A drum winds 6.5 m of 5 mm cable that powers a window robot and catches it if it falls, pulling with up to 69 N. Along its axis (z), a separate end plate, whose own journal runs in a second bush, is screwed on at z 8 with three 2.9 screws at radius 34. A bush, 28.2 in bore at its flange and 28.0 at its end, lies at z 62 to 69, its flange starting at z 60.5. A fixed slip ring, 22 mm across, reaches in from z 69 to 47, and its rotor, 7.9 mm across, passes a rubber grommet, which turns it, in an 11 mm hole 2.5 mm thick. The driving pinion has 20 teeth of module 1.5, lies 60 mm off the axis at z 47 to 52.5, and passes 3.6 N m to the drum. An 8 × 30 mm plug must lie inside, and a fixed guard 163 mm across surrounds the drum up to z 44. Indoors, damp at times; 200,000 a year.

The cable's length sets the barrel. At 100 mm across and 34 mm between the flanges it takes six turns a layer, and three layers hold 6.5 m. The 160 mm flange then stands 15 mm above the last layer, inside the guard.

Barrel, flange, gear and journal are one moulding in PA6, so the catching torque crosses no joint. The gear has 60 teeth on a pitch circle of 90 mm. 3.6 N m gives 80 N at the teeth, and 80 / (5.5 × 1.5 × 0.42) = 23 MPa at their roots, which damp nylon bears.

Nylon swells, so the journal is 27.7 mm in its 28.2 mm bush. It is hollow, 23.4 mm at the mouth, to take the slip ring. A shoulder at z 60.3 stops the drum toward the slip ring, and the end plate stops it the other way.

The barrel is hollow too, with a wall of 2.4 to 3.2 mm. Inside, a trough holds the plug and three posts take the end plate's screws. The cable enters by a gap in the wall and is tied round a post.

The part in build123d (millimetres):

```python
"""Reel drum. It turns about z, and its heights are those of the brief."""

import math
from build123d import *

DRAFT = 1
FINE = 0.6
BOSS = 6.4
PILOT = 2.3
TETHER_D = 5
INNER_Y = 62
REEL_D = 160
BARREL_D = 100
REEL_Y0 = 8
REEL_Y1 = 42
JOURNAL_D = 28
REEL_SCREW_R = 34
JOURNAL_PLAY = 0.3  # off the nylon journals, which swell in damp air
REEL_MODULE = 1.5
REEL_TEETH = 60
SLIP_RING_Y = 69
GROMMET_D = 11
COUPLER_AT = (7, 18)
COUPLER_D = 8
COUPLER_L = 30


def polar(r, angle, about=(0, 0)):
    return about[0] + r * math.cos(math.radians(angle)), about[1] + r * math.sin(math.radians(angle))


def ring(r, count, start=0, about=(0, 0)):
    return [polar(r, start + 360 * k / count, about) for k in range(count)]


ORIGIN = [(0, 0)]


def oblong(w, h, r=0, at=ORIGIN):
    with BuildSketch() as sketch:
        with Locations(at):
            RectangleRounded(w, h, r) if r else Rectangle(w, h)
    return sketch.sketch


def span(x0, x1, y0, y1, r=0):
    return oblong(abs(x1 - x0), abs(y1 - y0), r, [((x0 + x1) / 2, (y0 + y1) / 2)])


def outline(points, r=0):
    """A polygon with all corners rounded by r, or each by its own third number."""
    with BuildSketch() as sketch:
        with BuildLine():
            Polyline([point[:2] for point in points], close=True)
        make_face()
        if r:
            fillet(sketch.vertices(), r)
        for x, y, own in (point for point in points if len(point) > 2):
            fillet(sketch.vertices().sort_by_distance((x, y, 0))[0], own)
    return sketch.sketch


def joined(*sketches, less=(), r=0):
    """Sketches united, others cut from them, and the sharp corners rounded."""
    with BuildSketch() as sketch:
        for item in sketches:
            add(item)
        for item in less:
            add(item, mode=Mode.SUBTRACT)
        if r:
            ends = lambda v: [e.tangent_at(k) for e in sketch.edges() for k in (0, 1) if (e @ k - v.center()).length < 1e-4]
            fillet([v for v in sketch.vertices() if abs(ends(v)[0].dot(ends(v)[1])) < 0.99], r)
    return sketch.sketch


def involute(module, teeth, backlash=0.12):
    """A 20 degree gear with a tooth on +x, and round roots."""
    pitch, angle = module * teeth / 2, math.radians(20)
    base, root, tip = pitch * math.cos(angle), pitch - 1.25 * module, pitch + module
    foot = pitch - module
    roll = lambda r: math.tan(math.acos(base / r)) - math.acos(base / r)
    half = lambda r: math.degrees((math.pi * module - 2 * backlash) / (4 * pitch) + roll(pitch) - roll(max(r, base)))
    edges = []
    for k in range(teeth):
        at = lambda r, side, k=k: polar(r, 360 * k / teeth + side * half(r))
        edges += [Edge.make_three_point_arc(at(foot, -1), at(pitch, -1), at(tip, -1)), Edge.make_line(at(tip, -1), at(tip, 1)),
                  Edge.make_three_point_arc(at(tip, 1), at(pitch, 1), at(foot, 1)), Edge.make_three_point_arc(at(foot, 1), polar(root, 360 * (k + 0.5) / teeth), at(foot, -1, k + 1))]
    return Face(Wire(edges))


def rise(sketch, z0, z1, draft=DRAFT, on=Plane.XY, mode=Mode.ADD):
    """The sketch at z0, extruded to z1 and narrowing by the draft."""
    solids = []
    for face in sketch.faces():
        face = face if face.normal_at().Z > 0 else -face
        solid = extrude(face, amount=abs(z1 - z0), taper=draft, mode=Mode.PRIVATE).solid()
        solids.append(on.location * Pos(0, 0, z0) * (solid if z1 > z0 else solid.mirror(Plane.XY)))
    add(solids, mode=mode)


def sink(sketch, z0, z1, draft=DRAFT, on=Plane.XY):
    """A pocket with its mouth at z0."""
    rise(sketch, z0, z1, draft, on, Mode.SUBTRACT)


def turned(profile, at=ORIGIN, on=Plane.XY, mode=Mode.ADD):
    """A profile of (radius, z), revolved about z at each place."""
    solid = revolve(Plane.XZ.location * outline(profile).face(), Axis.Z, mode=Mode.PRIVATE).solid()
    add([on.location * Pos(x, y) * solid for x, y in at], mode=mode)


def pegs(d, z0, z1, at=ORIGIN, draft=FINE, on=Plane.XY):
    """Round bosses, d across at their root z0."""
    turned([(0, z0), (d / 2, z0), (d / 2 - abs(z1 - z0) * math.tan(math.radians(draft)), z1), (0, z1)], at, on)


def holes(d, z0, z1, at=ORIGIN, draft=0, lead=0, on=Plane.XY):
    """Holes with their mouth at z0, and a lead-in chamfer there."""
    mouth = [(d / 2 + lead, z0), (d / 2, z0 + math.copysign(lead, z1 - z0))] if lead else [(d / 2, z0)]
    turned([(0, z0), *mouth, (d / 2 - abs(z1 - z0) * math.tan(math.radians(draft)), z1), (0, z1)], at, on, Mode.SUBTRACT)


def pilots(z0, z1, at, d=PILOT, on=Plane.XY):
    """Cored holes for thread-forming screws."""
    holes(d, z0, z1, at, FINE, 0.3, on)


back, screws = REEL_Y1 + 2.5, ring(REEL_SCREW_R, 3)
with BuildPart() as drum:
    pegs(REEL_D, REEL_Y1, back, draft=0)
    pegs(BARREL_D, REEL_Y1, REEL_Y0)
    holes(BARREL_D - 5.6, REEL_Y0, REEL_Y1, draft=FINE, lead=0.4)
    rise(involute(REEL_MODULE, REEL_TEETH, 0.25), back, back + 8, 0)
    holes(REEL_MODULE * REEL_TEETH - 9, back + 8, back, draft=DRAFT)
    pegs(JOURNAL_D + 2.6, back, INNER_Y - 1.7)
    pegs(JOURNAL_D - JOURNAL_PLAY, INNER_Y - 1.7, SLIP_RING_Y - 0.4)
    holes(23.4, SLIP_RING_Y - 0.4, back, draft=FINE)
    holes(GROMMET_D, back, REEL_Y1)
    # The tether's coupler lies in this trough
    rise(oblong(COUPLER_L + 3.8, COUPLER_D + 3.8, 1.5, [COUPLER_AT]), REEL_Y1, REEL_Y1 - COUPLER_D, FINE)
    sink(joined(oblong(COUPLER_L + 0.4, COUPLER_D + 0.3, 0, [COUPLER_AT]), oblong(COUPLER_L + 6, TETHER_D + 0.6, 0, [COUPLER_AT])), REEL_Y1 - COUPLER_D, REEL_Y1, FINE)
    pegs(BOSS + 1, REEL_Y1, REEL_Y0, screws)
    pilots(REEL_Y0, REEL_Y0 + 9, screws)
    holes(4.2, back, REEL_Y0 + 11, screws, DRAFT)
    sink(span(-55, -28, -40, -8), REEL_Y0, REEL_Y0 + 9, 3)  # the cable enters here and is tied round a boss

result = drum.part
```
